On each side of a crawler, one of these ties the camera lift to the chassis. Positions are y behind the front axle and z above it.
- It stands on the side cover's top edge at z = 36. The edge is 16 mm wide, but its outer 6 mm are rounded off, which leaves 10 mm flat. In the flat are M5 threads at y = 186, 215, 262 and 293.
- The front lift arm pivots at y = 165, z = 60.5 on an 8 mm pin. Its foot is a tongue 6.3 mm thick with a rounded end of 9.5 mm radius. The arm swings from level, pointing forward, to 78 degrees up and loads its pin with about 150 N.
- The lift's gear housing rests at z = 56.5, with M5 threads in its underside at y = 311 and 355. Its front is at y = 303. It reacts 33 N m about a crosswise axis, shared by two sides.
- The lift is built on a bench, then fitted as a unit.
- Wet, gritty surroundings; the same part should serve left and right.

Everything lies in one line, so the rail is a single profile, 17.5 mm wide and symmetrical about its middle. That makes it serve both sides.

A post at the front is slotted to 6.7 mm for the arm's tongue, which leaves two cheeks of 5.4 mm to hold the pin. The slot's floor is 1.5 mm under the tongue. Between the posts the rail is 9 mm high, and at the rear it rises to the housing.

The order of assembly sets the screws. The housing is bolted on from below, on the bench. The finished lift is then screwed down from above, through counterbores that all lie in front of the housing. Its 33 N m over screws 44 mm apart is 750 N, or 375 N a side, which an M5 carries easily.

Stainless 303 is milled to the outline, then slotted and counterbored.

The part in CadQuery (millimetres):

```python
"""Rail. The same on both sides; x = 0 is its middle."""

import cadquery as cq

CLEARANCE = {2: 2.4, 2.5: 2.9, 3: 3.4, 4: 4.5, 5: 5.5, 6: 6.6, 8: 9}
COUNTERBORE = {2.5: 5, 3: 6, 4: 8, 5: 10}
LEAD_IN = 0.4
PRESS = 0.02
BODY_Z = 36
FRONT_PIVOT = (165, 60.5)
ARM_W = 19
TONGUE_T = 6.3
PIN_D = 8
RAIL_W = 17.5
RAIL_Y = (152, 365)
RAIL_TOP = 45
RAIL_POST_TOP = 56.5
CLEVIS_Z = FRONT_PIVOT[1] - ARM_W / 2 - 1.5
RAIL_STEP, RAIL_SCREWS, RAIL_SEAT, BOX_SCREWS, BOX_SEAT = 252, (186, 215, 262, 293), 39.5, (311, 355), 44
ARM_FILLET = 6.5

y, z = FRONT_PIVOT

# Side profile with the pin's bore
rail = (
    cq.Workplane("YZ")
    .moveTo(RAIL_Y[0], BODY_Z)
    .lineTo(RAIL_Y[1], BODY_Z)
    .lineTo(RAIL_Y[1], RAIL_POST_TOP)
    .lineTo(RAIL_STEP, RAIL_POST_TOP)
    .lineTo(RAIL_STEP, RAIL_TOP)
    .lineTo(y + ARM_W / 2 + ARM_FILLET, RAIL_TOP)
    .tangentArcPoint((-ARM_FILLET, ARM_FILLET))
    .lineTo(y + ARM_W / 2, z)
    .threePointArc((y, z + ARM_W / 2), (y - ARM_W / 2, z))
    .lineTo(y - ARM_W / 2, RAIL_TOP)
    .lineTo(RAIL_Y[0], RAIL_TOP)
    .close()
    .moveTo(y, z)
    .circle((PIN_D - PRESS) / 2)
    .extrude(RAIL_W / 2, both=True)
)

# Lead-in at both ends of the bore
rail = rail.faces("<X or >X").edges(cq.selectors.RadiusNthSelector(0)).chamfer(LEAD_IN)

# Clevis slot
rail = rail.cut(
    cq.Workplane("XY")
    .box(TONGUE_T + 0.4, 2 * ARM_W, z + ARM_W - CLEVIS_Z, centered=(True, True, False))
    .translate((0, y, CLEVIS_Z))
)

# Rail screws, heads from above
rail = (
    rail.copyWorkplane(cq.Workplane("XY", origin=(0, 0, RAIL_POST_TOP)))
    .pushPoints([(0, at) for at in RAIL_SCREWS])
    .cboreHole(CLEARANCE[5], COUNTERBORE[5], RAIL_POST_TOP - RAIL_SEAT)
)

# Box screws, heads from below
underside = cq.Plane(origin=(0, 0, BODY_Z), xDir=(-1, 0, 0), normal=(0, 0, -1))
rail = (
    rail.copyWorkplane(cq.Workplane(underside))
    .pushPoints([(0, at) for at in BOX_SCREWS])
    .cboreHole(CLEARANCE[5], COUNTERBORE[5], BOX_SEAT - BODY_Z)
)

result = rail
```
